Each end of a 55 kg motor rotor needs a ring that closes the core and gives the balancing machine metal to drill away, up to 1,200 g mm at each end. The ring sits on a shaft ground to 75.06. At the front it fills the 10 mm between a shaft collar of 82 diameter and the core; the rear ring is the same part. Beside it the magnets end, at a diameter of 142, and the ring must not draw flux from them. The finished rotor slides through a stator bore of 144. The ring has to stay tight from cold up to 110 °C at 1,500 rpm. Two per motor make 3,000 a year.

Plain steel would short-circuit the magnets' ends, so the ring must be non-magnetic. Aluminium would do that but comes loose: at 110 °C it outgrows the shaft by about 0.08 on this diameter, more than the 0.06 of interference. Stainless 304 outgrows it by only about 0.03 and keeps its grip. It is also dense, so each drilled hole counts for more.

The ring is turned, 10 thick, with a 75.00 bore. I make the outside 140, which is 1 mm a side below the magnets. It passes the stator safely and still keeps metal far from the axis. A 10 mm drill has a point 3 long, so it goes 8 deep to its tip and stays inside the ring. At radius 60 such a hole removes about 3.7 g, or 223 g mm. Five would give 1,115 g mm even if all sat at one spot, and about 1,080 side by side at 11 mm pitch, which is too little; six at that pitch give about 1,270 g mm and cover the need. The edges are chamfered by 0.5 for an easy start on the shaft.

CAD program (build123d, mm):

```python
"""Balance ring 264."""

import math
from types import SimpleNamespace
from build123d import *

BAND, AIR_GAP = 0.3, 0.7  # glass band and running clearance
SPIGOT_PLAY = 0.08
NIP = 0.25
STOCK = 1.5
SIGNAL_HOLE, SIGNAL_SEAL = 12, 21  # the signal wires rise apart from the phase leads
FOAM_SEAT = 2.7
BOSS_TOP = 16
EARTH_BOSS = 3
POCKET_DEEP = 24
REAR_WEB = 9
RESOLVER_SUNK = 3
SPRING_ROOM = 3
NUTS = {5: (8, 4.7), 6: (10, 5.2), 8: (13, 6.8), 10: (16, 8.4)}  # ISO 4032: across flats, height
WASHERS = {5: (5.3, 10, 1), 6: (6.4, 12, 1.6), 8: (8.4, 16, 1.6), 10: (10.5, 20, 2)}  # ISO 7089
SMALL = SimpleNamespace(
    size=200, y=-322, flange_t=20, housing_end=308, rear_t=12,
    pilot=180, pilot_h=4, pilot_bore=168, mount_pcd=215, mount_hole=14.5,  # IEC 60072 flange FF215, form B5
    shaft_d=42, end_thread=12, end_depth=28, end_sink=16,  # short shaft end of ISO 775, k6
    corner_r=22, tie=(36, 91), tie_sink=(14, 9), tie_screws=(30, 25), ear_t=7, ear_r=106, arm=48, rear_r=86,
    face=6, nose=(45, 2), ribs=9, rib_w=5, rib_start=30, pocket=(57, 83.5, 16),
    clamp_screws=3, clamp_pcd=122, clamp_thread=6, clamp_seat=12, clamp_boss=18, clamp_length=40,
    notch=61, notch_r=20, t_slots=(51,), land=54, land_depth=FOAM_SEAT,
    lug_at=149, plate_at=155, box_at=262, box=(140, 140), box_h=52, lid_top=79, box_r=6, box_draft=1, seam_slope=0,
    lid_screws=(62, 62), lid_thread=5, lid_screw=30, lid_notch=(55, 55, 7), lid_seat=71, pillar=15,
    entries=((30, 26, 32, 42), (-30, 33, 16, 22)),  # across, height, thread, plug head
    # inside
    bore=174, stator_d=174, stack_at=83, stack=170, end_turn=26, tooth=5.4, yoke=13,
    core_d=96, magnet_t=4, tiles=4, core_seat=52, core_holes=(11, 74), ring_t=8, collar=60,
    front_bearing=("6309", 45, 100, 25), bearing_at=19, rear_bearing=("6208", 40, 80, 18), rear_shoulder=52,
    seal=(80, 10), seal_at=4, throat=74, relief=(89, 17), hub_r=57, web=22, retainer=(138, 88, 8), circlip=(42.5, 1.75, 55), circlip_slot=1.85,
    spring_strip=1.0, preload=350, lid_stock=STOCK, lid_spacer=(5.3, 10),
    box_floor=5, bushing=20, lead_at=266, lead_hole=20, lead_seal=29, signal=(286, 16), box_screws=(-40, 30),
    board_at=45, board=(30, 86, 12), board_holes=37, stud=5, stud_length=22, stud_pitch=19, lug_splay=15,
    earth=(-15, -36), earth_screw=(6, 35), socket=(25, 26), socket_side=1, socket_pad=0, lead_d=5.5,
    rated=60, peak=200, rpm=2000, radial=1700, copper=4900,
)
LARGE = SimpleNamespace(
    size=264, y=0, flange_t=34, housing_end=657, rear_t=20,
    pilot=250, pilot_h=5, pilot_bore=230, mount_pcd=300, mount_hole=18.5,  # IEC 60072 flange FF300, form B5
    shaft_d=60, end_thread=20, end_depth=42, end_sink=26,  # plain shaft end, k6, with a DIN 332 thread
    corner_cut=25, tie=(77.5, 106), tie_sink=(16, 13), tie_screws=(40, 30), ear_t=13, ear_d=20, arm=80, rear_r=130,
    face=1, nose=None, ribs=20, rib_w=4.5, rib_start=9, pocket=(65, 93, 16), edge_hole=(6, 16, 10),  # thread, station, depth
    clamp_screws=5, clamp_pcd=166, clamp_thread=8, clamp_seat=10, clamp_boss=20, clamp_length=60,
    notch=85, notch_cut=13, t_slots=(52, 73), grooves=(33, 42, 62.5), groove=(3, 3), land_depth=0,
    lug_at=316, plate_at=600, box_at=514, box=(344, 252), box_h=86, lid_top=158, box_cut=20, box_draft=1,
    seam_slope=15, rim=(12, 10), box_base=(332, 240), lid_base=(340, 248), lid_bevel=10, pad_foot=17, pad_r=36,
    front_pad=184, side_pad=(-139, 100), pad_proud=2.5, pad_draft=1,
    lid_screws=(151, 105), lid_thread=6, lid_screw=25, lid_notch=(130, 86, 20), lid_pad=17, lid_sink=(14, 7), pillar=15,
    entries=((58, 64, 63, 70), (-58, 64, 40, 48)), side_gland=(-93, 75, 16), socket=(-33, 73), socket_side=-1, socket_pad=2.5,
    ports=(126, 504), port_thread=(20.955, 1.814),  # G1/2 water ports
    # inside
    bore=246, stator_d=220, stack_at=140, stack=400, end_turn=42, tooth=7.2, yoke=16,
    core_d=132, magnet_t=5, tiles=5, core_seat=75, core_holes=(16, 103), ring_t=10, collar=82,
    front_bearing=("6313", 65, 140, 33), bearing_at=27, rear_bearing=("6210", 50, 90, 20), rear_shoulder=60,
    seal=(90, 10), seal_at=6, throat=67, relief=(122, 22), hub_r=79, web=23, retainer=(188, 124, 10), circlip=(62, 2.5, 77), circlip_slot=2.65,
    jacket_end=554, channels=10, channel=(30, 4), port_aside=5,
    jacket_seats=(243, 240, 237), collar_end=90, ramps=(97, 516), ramp_angle=15,  # the bore narrows in steps to the rear
    jacket_cord=(4, 3, 5.4), jacket_cords=(109, 527),  # cord, depth and width; stations
    weep_d=4, weeps=(94, 536), weep_groove=(4, 1), jacket_notch=(20, 6),
    spring_strip=1.2, preload=420, lid_stock=0.35, lid_spacer=(7, 11),
    box_floor=9, bushing=27, lead_at=576, lead_hole=36, lead_seal=49, signal=(637, 0), box_screws=(-130, 120),
    board_at=-20, board=(56, 170, 22), board_holes=72, stud=10, stud_length=38, stud_pitch=44, lug_splay=23,
    earth=(98, 24), earth_screw=(8, 45), lead_d=11,
    rated=420, peak=900, rpm=1500, radial=4000, copper=12500,
)
for f in (SMALL, LARGE):
    f.half = f.size / 2
    f.length = f.housing_end - f.flange_t
    f.rotor_d = f.core_d + 2 * f.magnet_t
    f.stator_bore = f.rotor_d + 2 * (BAND + AIR_GAP)
    f.stack_end = f.stack_at + f.stack
    f.hub_end = f.bearing_at + f.front_bearing[3]
    f.hub_face = f.hub_end - NIP
    f.spigot_r = (f.bore - SPIGOT_PLAY) / 2
    f.floor = f.rear_t - POCKET_DEEP  # the resolver pocket's floor, from the rear shield's joint face
    f.seat_floor = f.floor - REAR_WEB
    f.rear_bearing_at = f.housing_end + f.seat_floor - SPRING_ROOM - f.rear_bearing[3]
    f.rear_hub_end = f.rear_bearing_at - f.housing_end - 1
    f.tail_at = f.housing_end + f.floor - RESOLVER_SUNK
    f.tile = f.stack / f.tiles
    f.tie_holes = [(a * u, b * w) for u, w in (f.tie, f.tie[::-1]) for a in (1, -1) for b in (1, -1)]
    f.floor_holes = [(x, side * f.t_slots[0]) for x in f.box_screws for side in (1, -1)]
    f.lid_holes = [(a * f.lid_screws[0], b * f.lid_screws[1]) for a in (1, -1) for b in (1, -1)]
    f.board_screws = [(f.board_at, side * f.board_holes) for side in (1, -1)]
    f.studs = [(f.board_at, k * f.stud_pitch) for k in (-1, 0, 1)]
    f.stud_seat = BOSS_TOP + f.board[2]
    f.lug_seat = f.stud_seat + NUTS[f.stud][1]
    f.earth_top = f.box_floor + EARTH_BOSS
    f.lead_top = f.box_floor + (FOAM_SEAT if f is LARGE else 0)  # the box's floor round the lead hole and the signal hole
    f.ways = [((f.lead_at - f.box_at, 0), f.lead_hole, f.lead_seal), ((f.signal[0] - f.box_at, f.signal[1]), SIGNAL_HOLE, SIGNAL_SEAL)]
    f.lead_way = math.copysign(1, f.lead_at - f.box_at - f.board_at)  # from the board toward the lead hole
UP = (Align.CENTER, Align.CENTER, Align.MIN)


def corner_arcs(points):
    """For each corner (x, y) or (x, y, radius): where its rounding starts, its middle, its end and its centre."""
    arcs = []
    for before, p, after in zip([points[-1], *points], points, [*points[1:], points[0]]):
        at = Vector(p[:2])
        if len(p) == 2:
            arcs.append((at, None, at, None))
            continue
        a, b = (Vector(before[:2]) - at).normalized(), (Vector(after[:2]) - at).normalized()
        half, inward = math.acos(a.dot(b)) / 2, (a + b).normalized()
        run, centre = p[2] / math.tan(half), at + inward * (p[2] / math.sin(half))
        arcs.append((at + a * run, centre - inward * p[2], at + b * run, centre))
    return arcs


def outline(points, plane=Plane.XY):
    """A closed sketch through corners (x, y) or (x, y, corner radius)."""
    arcs, edges = corner_arcs(points), []
    for (start, middle, end, _), following in zip(arcs, [*arcs[1:], arcs[0]]):
        if middle is not None:
            edges.append(Edge.make_three_point_arc(start, middle, end))
        edges.append(Edge.make_line(end, following[0]))
    face = Face(Wire(edges))
    return plane * (face if face.normal_at().Z > 0 else -face)


def section(points):
    """Half of a round piece's section, as (radius, z)."""
    return outline(points, Plane.XZ)


def ring_section(outside, inside, z0, z1, edge=0.0):
    ro, ri = outside / 2, inside / 2
    if not edge:
        return section([(ri, z0), (ro, z0), (ro, z1), (ri, z1)])
    return section([(ri + edge, z0), (ro - edge, z0), (ro, z0 + edge), (ro, z1 - edge),
                    (ro - edge, z1), (ri + edge, z1), (ri, z1 - edge), (ri, z0 + edge)])


def make_balance_ring(f):
    with BuildPart() as ring:
        revolve(ring_section(f.rotor_d - 2, f.core_seat, 0, f.ring_t, 0.5), Axis.Z)
    return ring.part


def make_cable_lug(f):
    """A tubular crimp lug; its barrel points along +x."""
    d, barrel = f.stud, f.lead_d / 2 + 0.3
    with BuildPart() as lug:
        with BuildSketch():
            Circle(1.1 * d)
            Rectangle(2.2 * d, 1.6 * barrel, align=(Align.MIN, Align.CENTER))
            Circle(WASHERS[d][0] / 2, mode=Mode.SUBTRACT)
        extrude(amount=d / 4)
        with Locations(Location((1.8 * d, 0, barrel + 0.1), (0, 90, 0))):
            Cylinder(barrel, 2.2 * d, align=UP)
    return lug.part


S, L = SMALL, LARGE
BOTH = (S, L)
ring_200, ring_264, cable_lug_200, cable_lug_264 = *map(make_balance_ring, BOTH), *map(make_cable_lug, BOTH)

result = ring_264
```
